- Ties three frame bars together at a corner of a robot's hull, through the 4.76 mm end plate that lies between.
- Datum: the end of the lengthwise bar, on the end plate's outer face. From there a 20 mm bar runs along −x and another along −y.
- M5 threads in those bars at 20 and 40 mm from the datum, on each bar's middle line.
- A 4 mm pin at the datum stands 6.2 mm out of the end plate, which it locates. Another pin ends below the surface at 30 mm along one of the bars.
- The hull's edges are 14 mm beyond the datum.
- Tyre scrub racks the frame: about 7 N m on each corner, in the plate's plane.
- Wet, gritty surroundings; knocks from stones.
- 96 a year. All eight corners of the hull should take the same piece.

A flat plate with plain holes could serve left and right by being turned over. If it is also symmetrical about its diagonal, it fits every corner either way up, and nobody can put it on wrongly. So both legs are 60 mm long with the same holes, and the inner side is cut straight across from leg to leg.

That diagonal web also carries the racking. At the outer screw the plate is still 30 mm deep, and at the inner one 50 mm, so 7 N m hardly stresses it. I use 6.35 mm 6061, laser-cut. The thickness also covers the standing pin, whose tip ends 0.1 mm below the surface, out of reach of stones.

The pin's hole is 5 mm for a 4 mm pin. The end plate does the locating, and a second tight hole would fight it. The screw holes are 5.5 mm for the same reason. The stretch between the two screws is left solid and covers the other pin. Corners are rounded to 1.5 mm.

The model, in build123d:

```python
"""Corner plate. Ties rail, post and cross bar together through the end plate. The origin is its dowel."""

from build123d import *

THICK = 6.35
CLEAR = {2: 2.4, 2.5: 2.9, 3: 3.4, 4: 4.5, 5: 5.5, 6: 6.6}
BAR = 20
CORNER_PITCH, CORNER_LEG = 20, 60
CORNER_HOLES = [(-k * CORNER_PITCH, 0) for k in (1, 2)] + [(0, -k * CORNER_PITCH) for k in (1, 2)]
DOWEL_HOLE = 5


def holes(diameter, points):
    """Round holes in the sketch at hand."""
    with Locations(*points):
        Circle(diameter / 2, mode=Mode.SUBTRACT)


near, far = BAR / 2, BAR / 2 - CORNER_LEG
with BuildPart() as plate:
    with BuildSketch() as outline:
        Polygon((near, near), (far, near), (far, -near), (-near, far), (near, far), align=None)
        fillet(outline.vertices(), 1.5)
        holes(CLEAR[5], CORNER_HOLES)
        holes(DOWEL_HOLE, [(0, 0)])
    extrude(amount=THICK)

result = plate.part
```
